- One of two hinge faces of a swinging hand plate. It also carries the stop that ends the plate's 90° of hand-set travel.
- Datum: the hinge axis, x toward the fingers, z up.
- Joined for good, by its outer face, to a cheek of 4 mm aluminium sheet. The cheek's neck starts 25 in front of the axis and 12 above it, so stay within 27.7 of the axis.
- Turns on a plain bush, 10 outside, which reaches 2.5 into it; the last 0.8 is chamfered.
- Its inner face runs on a 24 mm low-friction washer. A slotted disc lies 1 away, with its slot at radius 19.5.
- The stop is an M6 set screw, 6 long, at x = 13.8, z = -13.8. It must reach 2 into that slot.
- Loads: about 60 N on the bush, and 35 N on the stop when the hand's weight rests on it.
- 300 a year, indoors. Powder coated together with the hand plate after welding, about 0.07 thick.

Aluminium is the natural choice, since the disc is welded to an aluminium cheek and its loads are small. It is laser cut from 3 mm sheet.

The diameter is 55, the largest round size that tucks under the neck; its radius of 27.5 leaves 0.2 mm.

The bore is 10.1 mm, so it slips on the 10 mm bush. Only 1.7 mm of its length bears, so at 60 N the bush sees 60 / (10 x 1.7) = 3.5 MPa.

The stop's hole is threaded M6 right through. With the screw flush outside, 3 mm sits in the thread, 1 mm crosses the gap and 2 mm stands in the slot. Three turns of thread are enough for 35 N. The hole leaves 5 mm to the rim. Bore and thread are finished after welding, and masked from the powder coat: 0.07 a side would close the bore to 9.96 mm, and it would no longer slip on the bush. The rims are rounded by 0.5.

The model, in build123d:

```python
"""Plain disc, tapped for the stop screw. Drawn flat on the hinge axis: y here is the brief's z, and z runs outward from the inner face."""

import math
from build123d import *

BUSH_OD = 10  # the bush's outside diameter
PLUNGER_D = 6  # the stop screw's thread, M6
DISC_D, DISC_T, DISC_EDGE = 55, 3, 0.5  # tumbling rounds the rims
BUSH_SLIP = 0.1
INDEX_R, INDEX_STEP, INDEX_COUNT, INDEX_FIRST = 19.5, 15, 7, -45
INDEX_HOLES = [(INDEX_R * math.cos(a), INDEX_R * math.sin(a)) for a in (math.radians(INDEX_FIRST - k * INDEX_STEP) for k in range(INDEX_COUNT))]
MIN = (Align.CENTER, Align.CENTER, Align.MIN)


def disc_blank(edge):
    with BuildPart() as disc:
        Cylinder(DISC_D / 2, DISC_T, align=MIN)
        if edge:
            fillet(disc.edges().filter_by(GeomType.CIRCLE), edge)
    return disc.part


def plate_disc(edge):
    """A disc of the hand plate, which slips on the plain bush."""
    with BuildPart() as disc:
        add(disc_blank(edge))
        Hole((BUSH_OD + BUSH_SLIP) / 2)
    return disc.part


edge = DISC_EDGE

with BuildPart() as disc:
    add(plate_disc(edge))
    with Locations(INDEX_HOLES[0]):
        Hole(PLUNGER_D / 2)

result = disc.part
```
